This box rides on a small robot's back, behind its control board, and holds the battery and switches. The datum is the centre of the board's rear face, with x to the robot's right, y up and z backward. M1.6 screws at x = ±16, y = -9 and 19 pass through box and board into the frame. The pack, 34 x 49 x 13 mm, is centred at y = 13.4 and is laid in from behind; above it, centred at x = 5.7, y = 44.5, a 17 x 14.2 x 1 mm charge board slides in on edge. Two switches with 13 x 8 x 10 mm bodies and a start button, all on M6 bushes, face left at y = -16.8, -27.4 and 42.5. The board's own plugs at x = 1 to 24, y = -26 to -15 must stay within reach of fingers. A lid, hollow to z = 22, meets the box at z = 19, with M2 screws at (-6.5, 42.6) and (-4.6, -22.1). Falls are common; five a year.

Five boxes a year with grooves, slots and bosses call for printing, and PA12 powder gives a tough wall for the falls. The walls are 1.3 mm.

The outline is an L. The part round the pack is 38 mm wide outside and ends at y = -12.6. Below it only a pod on the left goes on down for the switches, so the plugs on the right stay open. The pack's leads leave by a notch in the sill.

Four 5.5 mm posts stand the box 6.4 mm off the board. The start button's leads run through that gap, so the pack can't pinch them.

Switches and button drop into slots that are open towards the lid, so they can be wired before they go in. The boss of the lower lid screw is cut back by 0.3 mm on its left side. At its full 6 mm it would leave the switches' 10 mm bodies only 10.1 mm from the left wall, and a printed wall can be 0.2 mm out. Cut back, it leaves them 10.4 mm, which allows for that error in wall and boss both, and 1.2 mm still stands beside the insert. The switches reach 2.35 mm into the lid, so the lid's designer is asked to take the same 0.3 mm off the boss there. A 0.8 mm partition stops the pack below the charge board, which slides in printed grooves. Two vents open the right wall.

Printed threads would wear with every battery change, so the lid's screws go into brass inserts.

The part in FreeCAD (millimetres):

```python
"""Battery box."""

import FreeCAD as App
import Part
from FreeCAD import Vector

LEAD = 0.3                       # lead-in of the wire holes
POST_IN = 14
POST_T = 4
POST_Y = POST_IN + POST_T / 2
BOARD_SCREWS = (-9, 19)
BOX_W = 38
BOX_LOW = -33
BOX_HIGH = 47
BOX_FRONT = 6.4
BOX_SEAM = 19
BOX_BACK = 22
BOX_WALL = 1.3
BOX_SILL, POD_EDGE = -12.6, -1.4      # under the sill, beside the pod for the switches, a finger and thumb reach the plugs
VENT_YS, VENT_L, VENT_W = (32, 41.5), 5, 3.5
BOX_POST_D = 5.5
BOX_SCREW_SEAT = 3
LID_SCREWS = ((-6.5, 42.6), (-4.6, -22.1))
LID_BOSS_D = 6
LID_BOSS_TRIM = 0.3              # off the lower boss's left side, so that the switches' bodies drop in past it
INSERT_D = 3
INSERT_L = 4
BATTERY = (34, 49, 13)
BATTERY_Y = 13.4
LEAD_NOTCH = (11.5, 17.5, 16.5)
SWITCH_YS = (-16.8, -27.4)
SWITCH_D = 6
START_Y = 42.5
WIRE_HOLES, WIRE_HOLE_D, POD_WINDOW = ((-11.3, START_Y), (-5.2, -16)), 3, (9.6, 5.1)      # ways for the switches' leads
CHARGE_BOARD, CHARGE_X, CHARGE_Y, CHARGE_GUIDE, CHARGE_GROOVE, PARTITION_T, PRINT_GAP = (17, 14.2, 1), 5.7, 45, 2, 0.8, 0.8, 0.2
SWITCH_Z = (BOX_FRONT + BOX_WALL + BOX_BACK) / 2
Z = Vector(0, 0, 1)


def block(x0, x1, y0, y1, z0, z1):
    return Part.makeBox(x1 - x0, y1 - y0, z1 - z0, Vector(x0, y0, z0))


def boss(d, at, along, length):
    return Part.makeCylinder(d / 2, length, Vector(*at), along)


def sink(d, at, along, depth=1.2):
    """A 90 degree countersink or lead-in, d across at its mouth."""
    return Part.makeCone(d / 2, d / 2 - depth, depth, Vector(*at), along)


def seat(d, at, along, depth):
    """A bore with a lead-in where it starts."""
    return boss(d, at, along, depth).fuse(sink(d + 2 * LEAD, at, along, 2 * LEAD))


BOARD_HOLES = [(s * POST_Y, y) for s in (-1, 1) for y in BOARD_SCREWS]
BOX_FLOOR = BOX_FRONT + BOX_WALL
PACK_STOP = BATTERY_Y + BATTERY[1] / 2 + 0.3
BOX_INSIDE = BOX_W / 2 - BOX_WALL


def box_body():
    corners = [(-BOX_W / 2, BOX_LOW), (POD_EDGE, BOX_LOW), (POD_EDGE, BOX_SILL),
               (BOX_W / 2, BOX_SILL), (BOX_W / 2, BOX_HIGH), (-BOX_W / 2, BOX_HIGH)]
    points = [Vector(x, y, BOX_FRONT) for x, y in corners]
    outline = Part.Face(Part.makePolygon(points + points[:1]))
    body = outline.extrude(Z * (BOX_SEAM - BOX_FRONT))
    # the inner corner between the pod and the sill stays sharp
    inner = Vector(POD_EDGE, BOX_SILL, (BOX_FRONT + BOX_SEAM) / 2)
    upright = [e for e in body.Edges
               if abs(e.CenterOfMass.z - inner.z) < 0.001 and (e.CenterOfMass - inner).Length > 0.001]
    body = body.makeFillet(1.5, upright)
    body = body.makeFillet(1.2, [e for e in body.Edges if abs(e.CenterOfMass.z - BOX_FRONT) < 0.001])
    return body.makeChamfer(0.3, [e for e in body.Edges if abs(e.CenterOfMass.z - BOX_SEAM) < 0.001])


def room(x0, x1, y0, y1):
    return block(x0, x1, y0, y1, BOX_FLOOR, BOX_SEAM)


def box_rooms():
    """The battery's room and the switches' pod, less the bosses of the lid's screws, the partition that stops the pack, and the guides of the charge board."""
    (width, _, thick), (boss_x, _) = CHARGE_BOARD, LID_SCREWS[0]
    left, right = (CHARGE_X + k * (width / 2 - CHARGE_GROOVE) for k in (-1, 1))
    pack = room(-BOX_INSIDE, BOX_INSIDE, BOX_SILL + BOX_WALL, BOX_HIGH - BOX_WALL)
    pack = pack.cut(room(-BOX_INSIDE, right, PACK_STOP, PACK_STOP + PARTITION_T))
    pack = pack.cut(room(boss_x - LID_BOSS_D / 2, left, PACK_STOP, BOX_HIGH))
    pack = pack.cut(room(right, right + CHARGE_GUIDE, PACK_STOP, BOX_HIGH))
    y = CHARGE_Y - thick / 2
    pack = pack.fuse(room(CHARGE_X - width / 2 - PRINT_GAP, CHARGE_X + width / 2 + PRINT_GAP,
                          y - thick / 2 - PRINT_GAP, y + thick / 2 + PRINT_GAP)).removeSplitter()
    pod = room(-BOX_INSIDE, POD_EDGE - BOX_WALL, BOX_LOW + BOX_WALL, BOX_SILL)
    x, y = LID_SCREWS[1]
    pod = pod.cut(room(x - LID_BOSS_D / 2 + LID_BOSS_TRIM, x + LID_BOSS_D / 2,
                       y - LID_BOSS_D / 2 - 0.2, y + LID_BOSS_D / 2 + 0.2))
    return pack, pod


def switch_slot(y):
    """A slot through the left wall, round at its bottom and open at the seam."""
    x, r = -BOX_W / 2, (SWITCH_D + 0.3) / 2
    a, b = Vector(x, y - r, BOX_SEAM), Vector(x, y - r, SWITCH_Z)
    c, d = Vector(x, y + r, SWITCH_Z), Vector(x, y + r, BOX_SEAM)
    wire = Part.Wire([
        Part.LineSegment(a, b).toShape(),
        Part.Arc(b, Vector(x, y, SWITCH_Z - r), c).toShape(),
        Part.LineSegment(c, d).toShape(),
        Part.LineSegment(d, a).toShape(),
    ])
    return Part.Face(wire).extrude(Vector(BOX_WALL, 0, 0))


box = box_body()
for x, y in BOARD_HOLES:
    box = box.fuse(boss(BOX_POST_D, (x, y, 0), Z, BOX_FLOOR))
box = box.removeSplitter()
for space in box_rooms():
    box = box.cut(space)
for y in VENT_YS:
    box = box.cut(block(BOX_INSIDE, BOX_W / 2, y - VENT_L / 2, y + VENT_L / 2, BOX_FLOOR + 0.5, BOX_FLOOR + 0.5 + VENT_W))
for x, y in BOARD_HOLES:
    box = box.cut(boss(2, (x, y, 0), Z, BOX_FLOOR))
    box = box.cut(boss(3.4, (x, y, BOX_SCREW_SEAT), Z, BOX_FLOOR - BOX_SCREW_SEAT))
for x, y in LID_SCREWS:
    box = box.cut(boss(INSERT_D, (x, y, BOX_SEAM), -Z, INSERT_L + 1))
(x, y), (width, height) = LID_SCREWS[1], POD_WINDOW      # way for the switches' leads and plug, under the boss and out of the pod
box = box.cut(block(x - LID_BOSS_D / 2, POD_EDGE, y - width / 2, y + width / 2, BOX_FLOOR, BOX_FLOOR + height))
for x, y in WIRE_HOLES:      # the start button's leads pass under the pack's room
    box = box.cut(seat(WIRE_HOLE_D, (x, y, BOX_FRONT), Z, BOX_WALL))
box = box.cut(block(*LEAD_NOTCH[:2], BOX_SILL, BOX_SILL + BOX_WALL, LEAD_NOTCH[2], BOX_SEAM))      # way for the pack's leads
for y in (*SWITCH_YS, START_Y):      # the switches and the start button drop into slots
    box = box.cut(switch_slot(y))

result = box.removeSplitter()
Part.show(result)
```
